One bracket at the +x end of our quadcopter has three jobs: stop the flight battery, carry a camera and hold a small battery. Datum: the aircraft's centre, z = 0 on the lower plate's top.

The plate is 1.6 thick and ends at x = 90, with M3 holes at (77, ±7) mm. The flight battery's nose is at x = 32, 47 wide, from z = 2 to 32. It lies on 3 mm foam, which its strap and this bracket squeeze by 1 mm. It slides in toward +x, must not lift, and can push with 32 N. Above z = 33.5 two arm roots leave a gap of ±15.5 in y; a plate closes it at z = 38.

The camera's base, 45 x 24, is centred at (103, 0, 9) and turned 12 degrees about x, so that it looks down toward -y. Its tripod socket is 12 outward of the middle and 5.5 deep.

The small battery, 78 x 31 x 17, has its back's upper end at (126, 16, -22). It runs along (0.32, -0.88, -0.34), its back turned 65 degrees about that line. Camera and small battery can each take a 25 N knock. Two a year.

Three seats at three angles in one piece call for sintering: PA12 powder supports the slanting saddle while it is made, and two pieces a year justify no tool.

The battery meets a wall 4 mm thick, 0.5 mm ahead of its nose. A sloping strut runs from the wall's top down to x = 62, so the 32 N goes into a triangle and not into a bent plate. A hood reaches 11.5 mm over the battery to keep it down, with a sloped mouth to lead it in. At 24 mm wide, it passes between the arm roots with 3.5 mm on each side.

Two bolts hold the base, and a lip drops over the plate's end. The camera's shelf is 5 mm thick, so a 3/8 inch tripod screw enters by 4.5 of 5.5 mm.

From the shelf's outer end a hanger, 20 mm wide at the saddle, reaches down to a plate of 48 x 31 x 5 mm behind the small battery. A groove keeps its strap in place. The hanger's strength under the knock is to be tested.

The model, in build123d:

```python
"""Nose bracket. The flight battery's toe stop, the camera's shelf and the saddle of the small battery, the pack. x from the aircraft's centre, z = 0 on the top of the lower plate, whose +x end is the tongue"""

from build123d import *

MOTOR_R = 225
CLEAR = {2: 2.4, 2.2: 2.6, 2.5: 2.9, 3: 3.4, 6.35: 6.8}  # clearance holes
TONGUE_X = 90
NOSE_SCREWS = [(77, y) for y in (-7, 7)]
BATTERY, BATTERY_X = (106, 47, 30), -21  # its middle lies toward -x, to balance camera and pack
BATTERY_PAD, PAD_SQUEEZE = (104, 40, 3), 1  # the strap and the toe stop's hood press the battery into its non-slip foam
STRAP_T = 1.2
PACK_STRAP_W = 12
TOE_X, TOE_T, HOOD_L, HOOD_T, HOOD_LEAD, TOE_FOOT = BATTERY_X + BATTERY[0] / 2 + 0.5, 4, 12, 4, (6, 2.5), 62  # stop for the battery's nose
NOSE_W, SHELF_T, NOSE_LIP, NOSE_PLAY = 24, 5, (6, 4), 0.5  # the lip over the tongue's end: thickness, drop
PACK, PACK_AT, PACK_STRAP_AT = (78, 31, 17), (126, 16, -22), 28  # the middle of its back's upper end, from the tongue's top; the strap, from that end
PACK_TURN, PACK_DIP, PACK_ROLL = 70, 20, 65  # it hangs down toward -y, with its lower end bare
SADDLE_L, SADDLE_T, HANGER_W = 48, 5, 20  # the plate behind the pack, and its hanger from the camera's shelf
CAMERA = (45, NOSE_W, 40)
CAMERA_X = 103
CAMERA_UP = 9
CAMERA_SCREW_X = 12
CAMERA_TILT = 12  # it looks down, toward -y
TRIPOD_D = 6.35
UP, DOWN = (Align.CENTER, Align.CENTER, Align.MIN), (Align.CENTER, Align.CENTER, Align.MAX)


def outline(points):
    """A closed polygon, as a face that looks up."""
    area = sum(a[0] * b[1] - b[0] * a[1] for a, b in zip(points, [*points[1:], points[0]]))
    return Face(Wire.make_polygon([(x, y, 0) for x, y in (points if area > 0 else points[::-1])]))


CAMERA_SEAT = Location((CAMERA_X, 0, CAMERA_UP), (CAMERA_TILT, 0, 0))
PACK_SEAT = Location(PACK_AT, (0, 0, -PACK_TURN)) * Rot(0, PACK_DIP, 0) * Rot(PACK_ROLL, 0, 0)  # x along the pack, z out of its saddle
HOOD_Z = BATTERY_PAD[2] - PAD_SQUEEZE + BATTERY[2]

lip, mouth, back = TONGUE_X + NOSE_PLAY, TOE_X - HOOD_L, TOE_X + TOE_T
end, ear = lip + NOSE_LIP[0], PACK[1] / 2 + NOSE_PLAY
with BuildPart() as shelf:
    with Locations(CAMERA_SEAT):
        Box(CAMERA[0], NOSE_W, SHELF_T, align=DOWN)
        with Locations((-CAMERA[0] / 2, 0)):  # its root, on the tongue
            Box(end - CAMERA_X + CAMERA[0] / 2, 2 * NOSE_W, 2 * CAMERA_UP, align=(Align.MIN, Align.CENTER, Align.MAX))
    Box(2 * MOTOR_R, NOSE_W, 2 * CAMERA_UP, align=UP, mode=Mode.INTERSECT)
with BuildPart() as saddle:
    with BuildSketch(Plane(PACK_SEAT)) as plate:
        Rectangle(SADDLE_L, PACK[1], align=(Align.MIN, Align.CENTER))
        fillet(plate.vertices().group_by(Axis.X)[-1], 4)
        Rectangle(HANGER_W, ear + SADDLE_T, align=(Align.MIN, Align.MIN))
    extrude(amount=-SADDLE_T)
    with Locations(PACK_SEAT * Pos(PACK_STRAP_AT, 0, -SADDLE_T)):  # the strap lies in this groove
        Box(PACK_STRAP_W + 1, PACK[1], 2 * STRAP_T, mode=Mode.SUBTRACT)
    with BuildSketch(Plane(PACK_SEAT * Pos(HANGER_W / 2, ear + SADDLE_T / 2))):
        Rectangle(HANGER_W, SADDLE_T)
    with BuildSketch(Plane(CAMERA_SEAT * Location((CAMERA[0] / 2, 0, -SHELF_T / 2), (90, -90, 0)))):
        Rectangle(NOSE_W, SHELF_T)
    loft(ruled=True)  # the hanger
with BuildPart() as bracket:
    with BuildSketch(Plane.XZ) as side:
        add(outline([(TOE_X, 0), (lip, 0), (lip, -NOSE_LIP[1]), (end, -NOSE_LIP[1]), (end, SHELF_T), (TOE_FOOT, SHELF_T), (back, HOOD_Z + HOOD_T), (mouth, HOOD_Z + HOOD_T),
                     (mouth, HOOD_Z + HOOD_LEAD[1]), (mouth + HOOD_LEAD[0], HOOD_Z), (TOE_X, HOOD_Z)]))
        chamfer(side.vertices().group_by(Axis.Y)[0], 1)
        add(outline([(back, SHELF_T), (TOE_FOOT - TOE_T, SHELF_T), (back, HOOD_Z - 1)]), mode=Mode.SUBTRACT)
    extrude(amount=NOSE_W / 2, both=True)
    add(shelf.part)
    with Locations(NOSE_SCREWS):
        Hole(CLEAR[3] / 2)
    with Locations(CAMERA_SEAT * Pos(CAMERA_SCREW_X, 0, 0)):
        Cylinder(CLEAR[TRIPOD_D] / 2, SHELF_T, align=DOWN, mode=Mode.SUBTRACT)
    add(saddle.part)

result = bracket.part
```
